- Lets white light out of the left shoulder of a truck's plastic cover.
- Datum: floor, truck's middle, front of the skirt. Here x runs to the left, y rearward.
- The slot in the cover is 14 wide with round ends. Its middle follows an arc of radius 122 about x = 226, y = 194, from 78° to 2° ahead of the x axis.
- The outer envelope slopes there: in plan, its corner has radius 141 about (232, 162) at z = 566, and 106 about (220, 226) at z = 643. The lower edge is blended with 45. A flat top cuts it at z = 633.5, y = 308, falls 1.5° forward and has an 18 edge.
- The cover's skin lies from 1.5 to 5.9 inside that envelope.
- An LED tape stands behind, at radius 106.
- Must not come out when knocked. 200 a year.

The slot bends in plan while the surface under it rolls from shoulder to top, so no strip of sheet will follow it. At 200 a year a mould for one hand isn't worth it either. I print the lens in translucent resin, which also scatters the light of the single LEDs.

It goes in from behind. A neck 13 wide fills the slot with 0.5 mm of play on each side and rises to the outer envelope, 1.5 proud of the cover. Behind the skin a lip widens it to 22, which gives 4 mm of glue face all round. If the glue ever fails, the lip still can't pass the slot.

The lip starts 0.1 below the skin, for the glue, and the back lies 9 below the envelope. That leaves the lip 3 mm thick. Front, lip and back are all taken from the same surface, moved inward, so the lens fits along its whole length.

CAD program (CadQuery, mm):

```python
"""Left lens. Seen from in front of the truck, x runs to the right here, against the brief's, so the lens lies at negative x."""

import math
import cadquery as cq


def polar(radius, angle, centre=(0, 0)):
    return centre[0] + radius * math.cos(math.radians(angle)), centre[1] + radius * math.sin(math.radians(angle))


WIDTH = 848
BUMPER_DEPTH = 24
HALF = WIDTH / 2 - BUMPER_DEPTH
CORNER_R = 130
TAPER = 2.5
HOOP_Y = 335
DECK_Z = 635
SLANT = math.tan(math.radians(TAPER))
CORNER_X = HALF - (HOOP_Y - CORNER_R) * SLANT - CORNER_R / math.cos(math.radians(TAPER))
COVER_STEP = 1.5
COVER_T = 4.4
COVER_ROWS = [(130, CORNER_X - 2, CORNER_R, CORNER_R), (189, CORNER_X - 2, CORNER_R, CORNER_R), (208, 256, 135, 122), (234, 254, 136, 133), (566, 232, 162, 141), (643, 220, 226, 106)]
COVER_BLEND, COVER_EDGE, COVER_FALL = 45, 18, 1.5
BAND_Y = 308
LIGHT_CENTRE, LIGHT_R, LIGHT_ARC, LIGHT_W, LIGHT_Z = (226, 194), 122, (-78, 76), 14, 575
COVER_RUN_OUT = 400


def plan(z, x, y, radius):
    middle = polar(radius, -(90 + TAPER) / 2, (x, y))
    corner = polar(radius, -TAPER, (x, y))
    end = (corner[0] + (COVER_RUN_OUT - corner[1]) * SLANT, COVER_RUN_OUT)
    return (
        cq.Workplane("XY", origin=(0, 0, z))
        .moveTo(x, y - radius)
        .threePointArc(middle, corner)
        .lineTo(*end)
        .lineTo(-end[0], end[1])
        .lineTo(-corner[0], corner[1])
        .threePointArc((-middle[0], middle[1]), (-x, y - radius))
        .close()
        .val()
    )


def rows_within(t):
    """The cover's rows, moved inward square to its surface."""
    reach = lambda row, a: row[1] * math.cos(a) - row[2] * math.sin(a) + row[3]
    spans = [[((reach(q, a) - reach(p, a)) / (q[0] - p[0]), reach(p, a), p[0]) for a in (0, math.pi / 4, math.pi / 2)] for p, q in zip(COVER_ROWS, COVER_ROWS[1:])]
    out_at = lambda span, z: span[1] + span[0] * (z - span[2]) - t * math.hypot(1, span[0])
    rows = []
    for k, (z, *_) in enumerate(COVER_ROWS):
        near = spans[max(k - 1, 0):k + 1]
        if len(near) == 2:
            z += sum((out_at(above, z) - out_at(below, z)) / (below[0] - above[0]) * weight for below, above, weight in zip(*near, (0.4, 0.6, 0)))
        side, corner, front = (sum(out_at(span[i], z) for span in near) / len(near) for i in range(3))
        radius = (side + front - math.sqrt(2) * corner) / (2 - math.sqrt(2))
        rows.append((z, side - radius, radius - front, radius))
    return rows


def cover_hull(t):
    """Lip, groove, leaning face, shoulder and top."""
    rows = rows_within(t)
    shoulder_z = rows[-2][0]
    top = cq.Plane(origin=(0, BAND_Y, DECK_Z - 1.5), xDir=(1, 0, 0), normal=(0, *polar(1, 90 + COVER_FALL)))
    above = cq.Workplane(top).workplane(offset=-t).rect(2000, 2000).extrude(100)
    return (
        cq.Workplane(obj=cq.Solid.makeLoft([plan(*row) for row in rows], True))
        .cut(above)
        .faces(">Z")
        .edges()
        .filter(lambda e: e.Center().y < COVER_RUN_OUT - 1)
        .fillet(COVER_EDGE - t)
        .edges()
        .filter(lambda e: abs(e.Center().z - shoulder_z) < 0.001 and e.Center().y < COVER_RUN_OUT - 1)
        .fillet(COVER_BLEND - t)
    )


def light_track(width):
    """The right shoulder light, seen from above."""
    start, end = LIGHT_ARC[0], sum(LIGHT_ARC)
    middle = (start + end) / 2
    inner, outer = LIGHT_R - width / 2, LIGHT_R + width / 2
    return (
        cq.Workplane("XY", origin=(0, 0, LIGHT_Z - 10))
        .moveTo(*polar(outer, start, LIGHT_CENTRE))
        .threePointArc(polar(outer, middle, LIGHT_CENTRE), polar(outer, end, LIGHT_CENTRE))
        .threePointArc(polar(width / 2, end + 90, polar(LIGHT_R, end, LIGHT_CENTRE)), polar(inner, end, LIGHT_CENTRE))
        .threePointArc(polar(inner, middle, LIGHT_CENTRE), polar(inner, start, LIGHT_CENTRE))
        .threePointArc(polar(width / 2, start - 90, polar(LIGHT_R, start, LIGHT_CENTRE)), polar(outer, start, LIGHT_CENTRE))
        .close()
    )


LENS_BACK, LENS_PLAY, LENS_LIP, GLUE_LINE = 9, 1, 8, 0.1


def shoulder_layer(width, outer):
    return light_track(width).extrude(80).intersect(cover_hull(outer))


def make_right_lens():
    return (
        shoulder_layer(LIGHT_W - LENS_PLAY, 0)
        .union(shoulder_layer(LIGHT_W + LENS_LIP, COVER_STEP + COVER_T + GLUE_LINE))
        .cut(cover_hull(LENS_BACK))
    )


result = make_right_lens().mirror("YZ")
```
